A robotic mower wants a visible silver cover on its right shoulder, above the drive wheel. People will also grab its edge. Datum: lawn under the axle's middle; X forward, Y left, Z up, mm.

- Sits in a 10 deep recess of the top shell, whose rear edge runs from (−60, −194) to (−111, −99).
- Three seats on the shell: (−72, −112, 224), (10, −109, 203), (92, −112, 168). Screws 2.9 come from below through a 2.8 wall, out of sight.
- The camera hood ends at y −82.
- From x −63 to 73 the shell is open outboard of y −127, and the drive wheel turns right under the wing. Its axle lies at x 0, z 102; its lugs reach a radius of 102 and span y −138 to −182.
- Stay inside y −195 and below z 260.
- Tipping the mower by the outer edge pulls up with 45 N.
- Full sun, rain, stones; 60,000 a year.

Sun and a painted finish point to ASA, moulded with the parting along the lower edge. The skin is 2.4 mm thick, and its rim turns down to 8.5 mm below the top, which stiffens it and hides the edge in the recess. Over the wheel the rim passes the lugs' circle with about 4 mm to spare. The upper edge is rounded by 1.4 mm.

Three hanging bosses take the screws. The hand's pull is the hard case, because the edge lies at y −194 and the screws at about y −112. A rib through each boss stands on the shell and reaches 10 mm inboard of the screw. The three screws then share 45 × 92 / 10 = 414 N, or about 138 N each when the hand pulls near the middle; at the rear corner most of it falls on one screw. On the 6 mm boss alone the lever would be only 3 mm, and the screws' load about three times as high.

The part in FreeCAD (millimetres):

```python
"""Right wing."""

import math
import FreeCAD as App
import Part
from FreeCAD import Vector

TRIM_WALL = 2.4                  # wings, panels and covers
DRAFT, RIB_DRAFT = 1.0, 0.6
SCREW_PILOT, SCREW_BOSS = 2.3, 6.0                           # thread-forming, for trim and boards
ROOF = [(200, 115), (178, 134), (143, 158), (100, 185), (53, 207), (0, 225), (-60, 239), (-130, 247), (-190, 249), (-255, 247), (-320, 240), (-390, 228), (-430, 219)]
ROOF_CROWN = 3000                # radius of the roof across the mower
WING_SEAT = 10                   # the roof lies this much lower under the wings
WING_SEATS = [(-72, 112, 224), (10, 109, 203), (92, 112, 168)]        # screw seats (x, y, z)
WING_TOP = [(200, 121), (166, 146), (131, 168), (97, 187), (54, 206), (0, 225), (-57, 238), (-110, 245), (-140, 247)]
WING_CROWN, WING_LIP, WING_RIB = 9000, 8.5, 13
WING_PLAN = [(169, 94, 3), (110, 181, 45), (-55, 194, 6), (-107, 99, 12), (40, 93, 1500)]


def slope(degrees):
    return math.tan(math.radians(degrees))


def sides_of(corners, inset=0.0):
    """The lines and arcs round corners (u, v, radius), moved in by inset."""
    points = [Vector(u, v, 0) for u, v, _ in corners]
    hand = math.copysign(1, sum(a.cross(b).z for a, b in zip(points, points[1:] + points[:1])))
    bends = []
    for k, (_, _, radius) in enumerate(corners):
        before = (points[k] - points[k - 1]).normalize()
        after = (points[(k + 1) % len(points)] - points[k]).normalize()
        turn = math.atan2(before.cross(after).z, before.dot(after))
        middle = (before + after).normalize()
        left = Vector(-middle.y, middle.x, 0)
        point = points[k] + left * (hand * inset / math.cos(turn / 2))
        if radius:
            radius = max(radius - inset * hand * math.copysign(1, turn), 0.4)
        reach = radius * math.tan(abs(turn) / 2)
        crown = point + left * math.copysign(radius / math.cos(turn / 2) - radius, turn)
        bends.append((point - before * reach, crown, point + after * reach, radius))
    edges = []
    for (start, crown, end, radius), following in zip(bends, bends[1:] + bends[:1]):
        if radius:
            edges.append(Part.Arc(start, crown, end).toShape())
        edges.append(Part.makeLine(end, following[0]))
    return edges


def wall_between(low, high):
    """The flat or ruled face between two edges of neighbouring outlines."""
    if isinstance(low.Curve, Part.Line):
        a, b = [v.Point for v in low.Vertexes]
        d, c = [v.Point for v in high.Vertexes]
        return Part.Face(Part.makePolygon([a, b, c, d, a]))
    return Part.makeRuledSurface(low, high)


def stack(corners, levels):
    """One outline drawn through levels (height, inset)."""
    rings = [[edge.translated(Vector(0, 0, height)) for edge in sides_of(corners, inset)] for height, inset in levels]
    walls = [wall_between(*edges) for low, high in zip(rings, rings[1:]) for edges in zip(low, high)]
    skin = Part.Compound([Part.Face(Part.Wire(rings[0])), *walls, Part.Face(Part.Wire(rings[-1]))])
    skin.sewShape()
    return Part.makeSolid(skin.Shells[0])


def drafted(corners, foot, tip, inset=0.0, draft=DRAFT):
    """An outline drawn from foot to tip, narrowing by its draft."""
    return stack(corners, [(foot, inset), (tip, inset + abs(tip - foot) * slope(draft))])


def pillar(d, foot, tip, at=(0, 0), draft=DRAFT):
    """A round post or hole, d across at its tip, whose foot runs into a sculpted face."""
    rings = [(tip + (foot - tip) * k / 2, d / 2 + abs(foot - tip) * slope(draft) * k / 2) for k in range(3)]
    return Part.makeLoft([Part.Wire(Part.makeCircle(radius, Vector(*at, height))) for height, radius in rings], True, False, False, 8)


def pilot(mouth, floor, at=(0, 0)):
    """The tapered hole in which a screw forms its thread."""
    return pillar(SCREW_PILOT + 0.1 - 2 * abs(floor - mouth) * slope(RIB_DRAFT), mouth, floor, at, RIB_DRAFT)


def rib(start, end, thickness, foot, tip):
    """A straight rib from start to end, thickness at its foot."""
    a, b = Vector(*start, 0), Vector(*end, 0)
    side = (b - a).normalize().cross(Vector(0, 0, thickness / 2))
    return drafted([(p.x, p.y, 0) for p in (a + side, b + side, b - side, a - side)], foot, tip, 0, RIB_DRAFT)


def side_outline(profile, drop):
    """The outline of the area under a side profile (x, z) that is lowered by drop, square to itself."""
    curve = Part.BSplineCurve()
    curve.interpolate([Vector(x, 0, z) for x, z in profile])
    line = curve.toShape()
    points = []
    for k in range(15):
        u = curve.parameterAtDistance(curve.length() * k / 14, curve.FirstParameter)
        points.append(line.valueAt(u) + line.tangentAt(u).cross(Vector(0, 1, 0)) * drop)
    first, last = points[0], points[-1]
    top = Part.BSplineCurve()
    top.interpolate(points)
    rest = Part.makePolygon([last, Vector(last.x, 0, -60), Vector(first.x, 0, -60), first])
    return Part.Wire([top.toShape(), *rest.Edges])


def under(profile, crown, drop=0.0):
    """All that lies under a side profile that is crowned across the mower."""
    section = side_outline(profile, drop)
    return Part.makeLoft([section.translated(Vector(0, y, -y * y / (2 * crown))) for y in (-280, 0, 280)], True, False, False, 8)


def roof(drop=0.0):
    return under(ROOF, ROOF_CROWN, drop)


def crowned_edges(solid):
    """The edges round the crowned top of a solid."""
    return max(solid.Faces, key=lambda face: face.CenterOfMass.z).OuterWire.Edges


def hanging_bosses(seats, inside):
    """Screw bosses that hang from a cover to their seats, cut off inside its wall."""
    return [pillar(SCREW_BOSS, z + 40, z, (x, y)).common(inside) for x, y, z in seats]


def pilot_holes(seats, inside):
    return [pilot(z - 0.1, z + 24, (x, y)).common(inside) for x, y, z in seats]


def wing_form(inset=0.0):
    form = stack(WING_PLAN, [(120, inset - 1), (260, inset + 1.5)]).common(under(WING_TOP, WING_CROWN, inset)).Solids[0]
    return form.makeFillet(1.4, crowned_edges(form))


def make_left_wing():
    wing = wing_form()
    wing = wing.cut(wing_form(TRIM_WALL)).cut(under(WING_TOP, WING_CROWN, WING_LIP))
    inside = under(WING_TOP, WING_CROWN, 1)
    wing = wing.fuse(hanging_bosses(WING_SEATS, inside))
    # A rib through each boss stands on the shell, so that the wing bears a hand under its edge.
    lowered_roof = roof(WING_SEAT - 0.1)
    wing = wing.fuse([rib((x, y - WING_RIB + 3), (x, y + WING_RIB), 1.9, z + 25, z).common(inside).cut(lowered_roof) for x, y, z in WING_SEATS])
    wing = wing.removeSplitter()
    return wing.cut(pilot_holes(WING_SEATS, under(WING_TOP, WING_CROWN, 1.8)))


wing = make_left_wing().mirror(Vector(0, 0, 0), Vector(0, 1, 0))

result = wing
Part.show(result)
```
